In the gripper of a show arm, this end cap turns on a fixed drum of 39 mm diameter and carries the moving jaw through 70°, stopped softly at both ends. From the drum's end face as datum, a fixed journal of 33.7 mm diameter, bored 30 mm, stands out 11 mm; inside it a rubber buffer of 7 mm diameter stands 8 mm high on an 11.2 mm radius, and the motor's hexagon hub, 9 mm across flats, lies between 2.1 and 8.1 mm with an M3 set screw, 10 mm long, in one flat. A 4 mm hole in the journal's wall, 5.1 mm from the datum, lets this screw in while the jaw is shut. The jaw hangs on two 2 mm wires, 23 mm either side of the axis and 12.8 mm from the datum, and a soft ball of 48 mm fills the space beyond the drum's rim; the motor gives 0.17 N·m, and one is needed a year.

Bearing, coupling, stops and jaw mount all fall within 15 mm of length, so I print them as one piece in nylon powder, which also runs dry on the journal.

The 34 mm bore has 0.3 mm of play on the journal, and the jaw's weight rests there. The hexagon socket is 9.3 mm wide, so at rest the hub floats. The set screw goes in through a 3.4 mm side hole, and its tail stays in that hole and keeps the cap on. The tail ends 11 mm from the axis and has 0.2 mm of room on each side, so under torque it meets its hole after 1°, and the hexagon's corners bite only after 3.5°. At a stop the motor's shaft therefore feels a side push too, of up to 0.17 / 0.011 = 15 N. That acts 7.6 mm from the motor's face and bends the 3 mm steel shaft with less than 100 MPa, which it bears.

Two 3 mm ribs stand inside, placed so that one meets the buffer when the jaw is shut and the other after 70°. The motor presses them with 0.17 / 0.0112 = 15 N, which rubber and rib take easily.

The wires go into 2.2 mm holes in two ears. These are 4.5 mm thick and flush with the outer end, clear of the ball.

CAD program (CadQuery, mm):

```python
"""Cage cap, drawn with the jaw shut. y runs outward along the drum's axis; the datum, the drum's end face, lies at y = 9.5."""

import math
import cadquery as cq

CLEAR = {1.6: 2, 2: 2.4, 2.5: 2.9, 3: 3.4, 4: 4.5, 5: 5.5, 6: 6.6}  # ISO 273 medium; M1.6, whose holes are printed, coarse
GLUE_GAP = 0.1
CAGE_RANGE = 70
CAGE_DRUM_D = 39
CAGE_CAP_Y = (10, 24.5)
CAGE_STOP_R = 11.2
CAGE_STOP_D = 7
CAGE_RIB_T = 3
CAGE_BORE = 34
CAGE_PLAY = 0.3
CAGE_CAP_FLOOR = 21.5
CAGE_SHAFT_FLAT = 1
CAGE_HUB_FLATS, CAGE_HUB_Y, CAGE_HUB_L, CAGE_BOSS_D, CAGE_DOG_L = 9, 11.6, 6, 14.6, 10
CAGE_DOG_Y = CAGE_HUB_Y + CAGE_HUB_L / 2
HOOP_D = 2.5
HOOP_Y = (20, -16)
RUNG_D = 2
SPOKE_Z = (-23, 23)
SPOKE_Y = HOOP_Y[0] + (HOOP_D + RUNG_D) / 2


def turned(*points):
    """A round piece about the y axis, from its half section (radius, y)."""
    return cq.Workplane("XY").polyline(points).close().revolve(360, (0, 0, 0), (0, 1, 0))


def spoke_ears(y):
    """They stand flush with an end face, out of the ball's way."""
    holes = (
        cq.Workplane("YZ", origin=(-2.5, y, 0))
        .pushPoints([(0, z) for z in SPOKE_Z])
        .circle(RUNG_D / 2 + GLUE_GAP)
        .extrude(5)
    )
    return (
        cq.Workplane("XY", origin=(0, y, 0))
        .box(5, 2 * (CAGE_CAP_Y[1] - SPOKE_Y), 2 * SPOKE_Z[1] + 5)
        .cut(holes)
    )


def hexagon(flats, y):
    """With a flat toward x."""
    plane = cq.Plane(origin=(0, y, 0), xDir=(0, 0, 1), normal=(0, 1, 0))
    return cq.Workplane(plane).polygon(6, flats / math.cos(math.radians(30)))


r, (back, front), bore, floor = CAGE_DRUM_D / 2, CAGE_CAP_Y, CAGE_BORE / 2, CAGE_CAP_FLOOR
depth = floor - CAGE_HUB_Y

cap = (
    turned((0, back), (r, back), (r, front - 0.5), (r - 0.5, front), (0, front))
    .union(spoke_ears(SPOKE_Y))
    .cut(turned((5.5, front), (5.5, front - 1), (r - 1.5, front - 1), (r - 1.5, front)))
    .cut(turned((0, back), (bore + 0.5, back), (bore, back + 0.5), (bore, floor), (CAGE_BOSS_D / 2, floor), (CAGE_BOSS_D / 2, CAGE_HUB_Y), (0, CAGE_HUB_Y)))
)

# the stops, shut and open
for turn, side in ((0, -1), (CAGE_RANGE, 1)):
    stop = (
        cq.Workplane("XY")
        .box(CAGE_STOP_R, depth, CAGE_RIB_T, centered=(False, False, True))
        .translate((1.5, CAGE_HUB_Y, side * (CAGE_STOP_D + CAGE_RIB_T) / 2))
        .rotate((0, 0, 0), (0, 1, 0), -turn)
    )
    cap = cap.union(stop)

dog_l = CAGE_SHAFT_FLAT + CAGE_DOG_L
dog = cq.Workplane("XY", origin=(-dog_l, CAGE_HUB_Y, 0)).box(dog_l, depth, 7, centered=(False, False, True))
screw_hole = cq.Workplane("YZ", origin=(-r, CAGE_DOG_Y, 0)).circle(CLEAR[3] / 2).extrude(r)

result = (
    cap.union(dog)
    .cut(screw_hole)
    .cut(hexagon(CAGE_HUB_FLATS + CAGE_PLAY, CAGE_HUB_Y).extrude(CAGE_HUB_L + CAGE_PLAY))
)
```
